- Job: the outer of two seats for a lute's tuning peg, in the pegbox cheek on the grip's side. It must keep the peg's fit when the wood moves with humidity.
- Datum: a spot face on the cheek, 15.5 mm across, square to the peg. A 12 mm hole runs from it, 7.5 mm deep to the slot where the string winds.
- Peg: taper 1 in 20, 9.33 mm across at the datum and thinner inward. It turns and is pushed inward to hold.
- A hand push of 30 N wedges it with up to 600 N on this seat; the string adds about 25 N.
- Needed: 900 a year, three to an instrument.

The peg holds by friction in a slender taper, so the seat has to stay round. Brass does that where bare wood would not. The bush is turned from bar and glued in.

The bore follows the peg's 1 in 20 taper, from 9.41 mm at the outer face to 8.96 mm inside, 0.04 mm under the peg so that it wedges. Over its 9 mm length the wedge force gives 600 / (π × 9.2 × 9) = 2.3 MPa.

The body is 11.98 mm across and 6.5 mm long, which stops 1 mm short of the slot. Its wall is at least 1.3 mm thick. Each push drives the bush inward, so a flange of 15 × 2.5 mm rests on the spot face and takes it. The flange's outer edge is rounded to 1.2 mm.

The part in CadQuery (millimetres):

```python
"""Large bush."""

import cadquery as cq

SEAT_GLUE = 0.02
WEDGE = 0.04
PEG_D = 8.4
PEG_TAPER = 1 / 20
BUSH_Z, FLANGE_T, FLANGE_RIM, FLANGE_R = 18.5, 2.5, 1.5, 1.2
BUSH_D = {1: 12, -1: 10}
BUSH_L = 6.5


def peg_radius(z):
    return (PEG_D + PEG_TAPER * z) / 2


def peg_bore(way):
    return [(peg_radius(way * (BUSH_Z + z)) - WEDGE / 2, z) for z in (FLANGE_T, -BUSH_L)]


d = BUSH_D[1]
bore = peg_bore(1)

rim, body = d / 2 + FLANGE_RIM, (d - SEAT_GLUE) / 2
result = (
    cq.Workplane("XZ")
    .moveTo(*bore[0])
    .lineTo(*bore[1])
    .lineTo(body, -BUSH_L)
    .lineTo(body, 0)
    .lineTo(rim, 0)
    .lineTo(rim, FLANGE_T - FLANGE_R)
    .tangentArcPoint((-FLANGE_R, FLANGE_R), relative=True)
    .close()
    .revolve(360, (0, 0, 0), (0, 1, 0))
)
```
